Where a 12 mm propeller shaft leaves an underwater motor housing, this piece holds the shaft seals and continues the tail's outline, 96.7 mm in diameter at the housing and narrowing aft on a 750 mm arc. Measured from the housing's aft face, a 34 mm bore runs forward to a bearing whose 28 mm outer ring starts 12 mm inside and must be held there; four M4 threads lie on a 46 mm circle, and the propeller hub begins 35.5 mm aft, behind a 3.5 mm cover plate that needs 2.5 mm of running room. The seals are 12 x 24 x 7 mm, backed by a 2.5 mm washer, and 12 x 22 x 5 mm; the shaft turns at up to 1,500 rpm, the sea presses with 3.0 MPa, and 12 pieces are needed a year.

Seals, bearing and shaft share one axis, so this is a turned piece, in 6061-T6 bar. Hub, running gap and plate leave 29.5 mm for the cone.

The outer seal and its washer fill a 24 mm pocket, 9.5 mm deep. Behind it a 22 mm pocket runs 11 mm further. The inner seal takes the last 5 mm against a 5 mm web, and the 6 mm between the seals holds grease.

A 34 mm spigot reaches 12 mm into the housing and holds the bearing's outer ring with its end. The ring may be up to 0.12 mm narrower than its nominal width, and a spigot just 12 mm long would leave it loose by as much. So the spigot is 12.25 mm long, and the screws press it onto the ring while the flange still stands 0.13 to 0.25 mm off the housing. The 34 mm bore ends in a step level with the ring, on which a flat end would land first; so only a 27.4 mm rim, 0.5 mm long, reaches the ring, and it passes inside that step. Two O-ring grooves seal the spigot, and about 3 mm of metal remains under them. The sea pushes the cone onto the ring, and that onto the housing, with 3.0 × 795 mm² = 2.4 kN, so the four long M4 screws only have to hold both at the surface. Tightened to 1 N m they add about 5 kN, and the rim's 99 mm² then bear 75 MPa, against the alloy's yield point of some 275 MPa. They pass through 4.5 mm holes between the seal pocket and the skin.

CAD program (CadQuery, mm):

```python
"""End cone. Carries the two shaft seals, and clamps the thrust bearing's outer ring with the rim on its spigot's end.
x runs forward from the shaft's aft end; the housing's aft face lies at x = 72."""

import math
import cadquery as cq

HULL_R = 114.5
SEAMS = (380, 665, 1075, 1540, 1710)  # tail | control | energy | sonar | bow | nose
TAIL_ARC = 750
OXIDE = 0.02  # what hard anodising adds to a face; seal bores, spigots and lands are coated to size
SEAL_GLAND, SEAL_GROOVE = 1.55, 2.7  # for the small piston O-rings of 2 mm cord
SLIP = 0.05
SEAL_PLAY = SLIP + 4 * OXIDE  # of a sealed spigot, before it and its bore are coated
FAIRING_AFT = 72
FIN_SEAL_D = 22
SHAFT_D = 12
CONE_AFT = 42.5
CONE_PCR = 23
SHAFT_SEAL_D, SHAFT_SEAL_T, SEAL_WASHER_T = 24, 7, 2.5  # lip seal 12 x 24 x 7 and the washer that backs it
INNER_SEAL_X, SEAL_WEB = 63, 5  # a second seal, 12 x 22 x 5; the chamber between the two is packed with grease
CONE_SPIGOT_D, CONE_SEALS = 34, (74.5, 78.7)
FLANGE_GAP = 0.25  # the flange stands off the housing, so that the screws clamp even a ring that is 0.12 narrow
RIM_D, RIM_LENGTH = 27.4, 0.5  # it alone meets the ring, and passes inside the step at the end of the housing's bore
SHAFT_BEARINGS = (84, 207)
THRUST_SHOULDER = 12.5
CLEARANCE = {3: 3.4, 4: 4.5, 5: 5.5, 6: 6.6}


def tail_r(x):
    """Radius of the tail at station x."""
    return HULL_R - TAIL_ARC + math.sqrt(TAIL_ARC ** 2 - (SEAMS[0] - x) ** 2)


spigot, step, end = (CONE_SPIGOT_D - SEAL_PLAY) / 2, CONE_AFT + SHAFT_SEAL_T + SEAL_WASHER_T, SHAFT_BEARINGS[0]
web, way, inner, outer = INNER_SEAL_X + SEAL_WEB, SHAFT_D / 2 + 0.3, FIN_SEAL_D / 2, SHAFT_SEAL_D / 2
flange, face, rim_r = FAIRING_AFT - FLANGE_GAP, end - RIM_LENGTH, RIM_D / 2
middle = (CONE_AFT + flange) / 2

cone = (
    cq.Workplane("XY")
    .moveTo(CONE_AFT, tail_r(CONE_AFT))
    .threePointArc((middle, tail_r(middle)), (flange, tail_r(flange)))
    .polyline(
        [(flange, spigot), (face - 0.8, spigot), (face, spigot - 0.8), (face, rim_r), (end, rim_r), (end, THRUST_SHOULDER),
         (web, THRUST_SHOULDER), (web, way), (INNER_SEAL_X, way), (INNER_SEAL_X, inner), (step + 0.8, inner), (step, inner + 0.3),
         (step, outer), (CONE_AFT + 1, outer), (CONE_AFT, outer + 0.4)],
        includeCurrent=True,
    )
    .close()
    .revolve(360, (0, 0), (1, 0))
)

for start in CONE_SEALS:
    groove = (
        cq.Workplane("YZ", origin=(start, 0, 0))
        .circle(CONE_SPIGOT_D / 2 + 0.5)
        .circle(CONE_SPIGOT_D / 2 - SEAL_GLAND)
        .extrude(SEAL_GROOVE)
    )
    cone = cone.cut(groove)

holes = (
    cq.Workplane("YZ", origin=(CONE_AFT, 0, 0))
    .polarArray(CONE_PCR, 0, 360, 4)
    .circle(CLEARANCE[4] / 2)
    .extrude(FAIRING_AFT - CONE_AFT + 1)
)

result = cone.cut(holes)
```
